- Last piece of a six-axis robot arm; users bolt their tools to it.
- Datum: the turning axis, angles from the locating pin.
- Tool side: ISO 9409-1-125-6-M10, with an 80 mm centring recess, six M10 threads on a 125 circle starting at 30°, and a 10 mm pin hole on that circle at 0°.
- Reducer side: carrier 136 mm across, its face 22 mm from the tool face; twelve M8 threads, 16 deep, on a 98 circle starting at 15°; an 8 mm dowel on that circle at 0°, standing 8 mm proud.
- The reducer's fixed case begins 12 mm behind the carrier's face.
- A small index arm is held on the rim by two M5 screws, 16 mm apart, at 0°.
- Load: 210 kg centred 200 mm beyond the face; 1,900 N m peak torque.
- Yearly: 300.

Torque sizes the joint to the reducer. Twelve M8 screws at 28 kN each, with a friction of 0.15 on a 49 mm radius, hold about 2,470 N m against the peak of 1,900. The dowel backs them up.

The flange is a 160 mm disc. A 5 mm deep recess centres it on the carrier and stays 7 mm clear of the fixed case. Since that recess already centres it, the dowel gets a radial slot and only sets the angle.

With 22 mm between the faces, the M8 heads sink 10 mm into counterbores. They lie at angles between the M10 threads, so about 8 mm of steel remain between the two. The M10 threads are 16 deep, and their drill points stop just short of the other face. The 80 mm recess is 8 deep, with a 40 mm bore behind it.

Tools come and go, so the threads need tough steel: tempered 42CrMo4, turned, with the standard's holes drilled, tapped and reamed in one set-up. A flat milled on the rim seats the index arm.

The part in build123d (millimetres):

```python
"""Tool flange."""

import math
from typing import NamedTuple
from build123d import *

PITCH = {3: 0.5, 4: 0.7, 5: 0.8, 6: 1, 8: 1.25, 10: 1.5, 12: 1.75, 16: 2, 20: 2.5, 24: 3}  # ISO 261


def top(x=0, y=0, z=0):
    return Plane((x, y, z), (1, 0, 0), (0, 0, 1))


def under(x=0, y=0, z=0):
    return Plane((x, y, z), (1, 0, 0), (0, 0, -1))


def rear(x=0, y=0, z=0):
    return Plane((x, y, z), (0, 1, 0), (1, 0, 0))


def polar(radius, angle):
    return radius * math.cos(math.radians(angle)), radius * math.sin(math.radians(angle))


def ring(circle, count, only=None):
    """Spots on a bolt circle, the first half a step past the x axis."""
    return [polar(circle / 2, (k + 0.5) * 360 / count) for k in only or range(count)]


def grid(xs, ys):
    return [(x, y) for x in xs for y in ys]


def both(size):
    return -size, size


class Holes(NamedTuple):
    """Drilled holes in a face. Tapped ones are drilled two pitches deeper; sunk is a counterbore's diameter and depth, fine a fine pitch;
    rim and lead are chamfers at the counterbore's edge and at the hole's own; shielded are the spots whose rim stays square, since a wall keeps hands off it."""
    on: Plane
    spots: list
    d: float
    depth: float
    tapped: bool = False
    sunk: tuple = (0, 0)
    fine: float = 0
    rim: float = 0
    lead: float = 0
    shielded: list = ()

    @property
    def pitch(self):
        return self.fine or PITCH[self.d]

    def places(self, grip=0):
        """Where the screws' heads bear, over a clamped thickness."""
        return [self.on.location * Pos(x, y, grip - self.sunk[1]) for x, y in self.spots]

    def threads(self):
        return [{"male": False, "d": self.d, "pitch": self.pitch, "from": list(p.position), "to": list((p * Pos(0, 0, -self.depth)).position)} for p in self.places()]


def tapped(on, spots, d, depth, fine=0, **more):
    return Holes(on, spots, d, depth, True, fine=fine, **more)


class Turned(NamedTuple):
    """Steps (diameter, length) along z from start, outside and inside."""
    outside: list
    inside: list = []
    start: float = 0
    edge: float = 0.6


class Reducer(NamedTuple):
    """A two-stage cycloidal reducer. z = 0 is the carrier's mounting face; the case's flange lies between flange_from and flange_to."""
    carrier: float
    body: float
    flange: float
    flange_from: float
    flange_to: float
    length: float
    bore: float
    carrier_ring: tuple
    case_ring: tuple
    ratio: float

    @property
    def grease_ways(self):
        return grid([0], both(0.3 * self.carrier))


class Slot(NamedTuple):
    """A round-ended slot along x, sunk into a face."""
    on: Plane
    length: float
    width: float
    depth: float


def dowel_hole(on, screw_ring):
    """A reducer's hole between two screws of a ring, for a dowel of the screws' size."""
    circle, _, d = screw_ring
    return Holes(on, [(circle / 2, 0)], d, DOWEL_LENGTH[d] / 2 + 1)


def dowel_slot(on, screw_ring):
    """The pilot centres a link on its reducer, so the dowel that clocks it goes into a radial slot."""
    hole = dowel_hole(on, screw_ring)
    return Slot(Plane(hole.places()[0]), hole.d + 2, hole.d + PILOT_PLAY, hole.depth)


FLANGE_REACH = 240
PILOT_PLAY = 0.04
DOWEL_LENGTH = {8: 16, 12: 30}
CENTRE = [(0, 0)]
REDUCER_6 = Reducer(136, 160, 196, 32, 50, 58, 31, (98, 12, 8), (178, 12, 8), 105)
KEY = 6
BRACKET_SPOTS = grid(both(8), [0])
SWING_FOOT = -168
FLANGE_THICK = FLANGE_REACH + SWING_FOOT - REDUCER_6.flange_to
TOOL_FLANGE = Turned([(160, FLANGE_THICK + 5)], [(REDUCER_6.carrier, 5), (40, FLANGE_THICK - 8), (80, 8)], start=-5, edge=1)  # ISO 9409-1-125-6-M10
TOOL_SPOTS, TOOL_PIN = ring(125, 6), [(62.5, 0)]
TOOL_TAPS = tapped(top(z=FLANGE_THICK), TOOL_SPOTS, 10, 16)
TOOL_PIN_HOLE = Holes(top(z=FLANGE_THICK), TOOL_PIN, 10, 12)
FLANGE_HOLES = Holes(top(z=FLANGE_THICK), ring(*REDUCER_6.carrier_ring[:2]), 9, FLANGE_THICK, sunk=(14, 10))
FLANGE_SLOT = dowel_slot(under(), REDUCER_6.carrier_ring)
MARK_ARM_TAPS = tapped(rear(78, 0, 10), BRACKET_SPOTS, 5, 8)


def outline(corners):
    """A closed outline through corners (x, y) or (x, y, radius)."""
    area = sum(a[0] * b[1] - a[1] * b[0] for a, b in zip(corners, corners[1:] + corners[:1]))
    with BuildSketch() as sketch:
        with BuildLine():
            Polyline(*[c[:2] for c in corners[::1 if area > 0 else -1]], close=True)
        make_face()
        for x, y, *radius in corners:
            if radius:
                fillet(sketch.vertices().sort_by_distance((x, y, 0))[0], radius[0])
    return sketch.face()


def disc(d, spots=CENTRE):
    with BuildSketch() as sketch:
        with Locations(*spots):
            Circle(d / 2)
    return sketch.sketch


def spun(section, on=Plane.XY):
    """A section (radius, height) revolved about the normal of a plane."""
    with BuildPart() as part:
        revolve(Plane.XZ * outline(section), Axis.Z)
    return on * part.part


def mouth(r, z, edge):
    """The section of a bore's edge, square or chamfered."""
    return [(r + edge, z), (r, z - edge)] if edge else [(r, z)]


def hole_form(holes, rim):
    r, (sunk_d, sunk_depth) = holes.d / 2, holes.sunk
    counterbore = [*mouth(sunk_d / 2, 0, rim), (sunk_d / 2, -sunk_depth)] if sunk_d else []
    section = [(0, 0), *counterbore, *mouth(r, -sunk_depth, holes.lead), (r, -holes.depth)]
    if holes.tapped:
        r = round(holes.d - holes.pitch, 1) / 2
        section += [(r, -holes.depth), (r, -holes.depth - 2 * holes.pitch)]
    return spun(section + [(0, section[-1][1] - r / math.tan(math.radians(59)))])


def cut_holes(*groups):
    for holes in groups:
        forms = {rim: hole_form(holes, rim) for rim in {0, holes.rim}}
        add([place * forms[holes.rim * (spot not in holes.shielded)] for spot, place in zip(holes.spots, holes.places(holes.sunk[1]))], mode=Mode.SUBTRACT)


def cut_slot(slot):
    extrude(slot.on * key_outline(slot.length, slot.width), -slot.depth, mode=Mode.SUBTRACT)


def contour(steps, start, edge, inward, open_end=True):
    """Points (radius, z) along turned steps, with a chamfer on each outside corner. inward: -1 for the outside, 1 for a bore."""
    points, z = [], start
    for k, (d, length) in enumerate(steps):
        ends = []
        for other in (k - 1, k + 1):
            drop = (steps[other][0] - d) / 2 * inward if 0 <= other < len(steps) else 2 * edge * (open_end or other < 0)
            ends.append(max(min(edge, drop / 2, length / 3), 0))
        points += [(d / 2 + inward * ends[0], z)] * bool(ends[0]) + [(d / 2, z + ends[0]), (d / 2, z + length - ends[1])] + [(d / 2 + inward * ends[1], z + length)] * bool(ends[1])
        z += length
    return points


def turned(shape):
    """The solid of revolution of turned steps."""
    length, bored = (sum(step[1] for step in steps) for steps in (shape.outside, shape.inside))
    inside = contour(shape.inside, shape.start, shape.edge, 1, bored == length)
    axis = [] if bored == length else [(0, shape.start + length), (0, shape.start + bored)]
    return spun(contour(shape.outside, shape.start, shape.edge, -1) + axis + inside[::-1])


def key_outline(length, width=KEY):
    with BuildSketch() as sketch:
        SlotOverall(length, width)
    return sketch.sketch


with BuildPart() as part:
    add(turned(TOOL_FLANGE))
    extrude(MARK_ARM_TAPS.on * disc(60), 5, mode=Mode.SUBTRACT)
    cut_holes(FLANGE_HOLES, TOOL_TAPS, TOOL_PIN_HOLE, MARK_ARM_TAPS)
    cut_slot(FLANGE_SLOT)

result = part.part
```
